- A conical cable guard round a robot's base comes in two half shells of 2 mm sheet. This part bridges one seam from behind and ties the halves together.
- Datum: the robot's axis, and the base's underside as z = 0.
- The guard's outside radius is 435 mm at z = 100 and 395 mm at z = 300.
- Each half has 7 mm holes for M6 screws, 2° from the seam, at z = 215 and z = 265. They are driven from outside; no hand reaches behind.
- Room: above the base's rim at z = 128, below the guard's top at z = 300, and outside a radius of 385 mm, where stops swing past.
- Load: knocks from feet and pallet trucks.
- 1,000 a year.

Nobody can hold a nut behind the guard, so the strap carries the threads itself. At 4 mm thick it gives M6 four full turns, enough for a cover, and its inner face still clears the 385 mm radius.

The guard is a cone, but I press the strap as a plain cylinder of 400 mm radius, laid along the slope. Over its 49 mm width the two shapes part by less than 0.1 mm, which the screws close. The blank is too short across the curve to span the rolls of a plate roller, so it is bent between a punch and die. For a cylinder these have one plain radius, allowing for spring-back; for a cone they would taper.

It is 164 mm long and starts just above the base's rim, so it backs the seam almost to the guard's top and keeps the two edges level when something hits them. S235 is laser-cut, pressed, tapped and powder-coated like the guard, with plugs in the threads to keep the powder out.

CAD program (CadQuery, mm):

```python
"""Guard strap. It lies behind a seam of the guard, and both halves are screwed to it."""

import math
import cadquery as cq

TROUGH_Z = 100
RIM_Z = 128
GUARD_R, GUARD_TOP_R, GUARD_TOP_Z, GUARD_T = 435, 395, 300, 2

GUARD_LEAN = math.degrees(math.atan2(GUARD_R - GUARD_TOP_R, GUARD_TOP_Z - TROUGH_Z))
STRAP_T, STRAP_R, STRAP_HALF, STRAP_LONG, STRAP_ROWS = 4, 400, 3.5, 164, (215, 265)


def guard_r(z):
    """The radius of the guard's outside."""
    return GUARD_R - (z - TROUGH_Z) * math.tan(math.radians(GUARD_LEAN))


def guard_face(angle, z):
    """On the guard's outside; x runs down its slope."""
    turn = cq.Location((0, 0, 0), (0, 0, 1), angle)
    return cq.Plane(turn * cq.Location((guard_r(z), 0, z), (0, 1, 0), 90 - GUARD_LEAN))


def polar(r, angle):
    return r * math.cos(math.radians(angle)), r * math.sin(math.radians(angle))


STRAP_THREADS = [guard_face(a, z) for a in (-2, 2) for z in STRAP_ROWS]  # M6, through the strap
STRAP_FOOT = guard_face(0, RIM_Z + 4)
STRAP_AXIS = cq.Plane(
    STRAP_FOOT.toWorldCoords((0, 0, -GUARD_T - STRAP_R)),
    STRAP_FOOT.zDir,
    STRAP_FOOT.xDir * -1,
)  # x points out to the guard and z up its slope

strap = (
    cq.Workplane(STRAP_AXIS)
    .moveTo(*polar(STRAP_R - STRAP_T, -STRAP_HALF))
    .lineTo(*polar(STRAP_R, -STRAP_HALF))
    .threePointArc((STRAP_R, 0), polar(STRAP_R, STRAP_HALF))
    .lineTo(*polar(STRAP_R - STRAP_T, STRAP_HALF))
    .threePointArc((STRAP_R - STRAP_T, 0), polar(STRAP_R - STRAP_T, -STRAP_HALF))
    .close()
    .extrude(STRAP_LONG)
)

for face in STRAP_THREADS:
    strap = strap.cut(cq.Workplane(face).circle(6 / 2).extrude(-(GUARD_T + STRAP_T + 1)))

result = strap
```
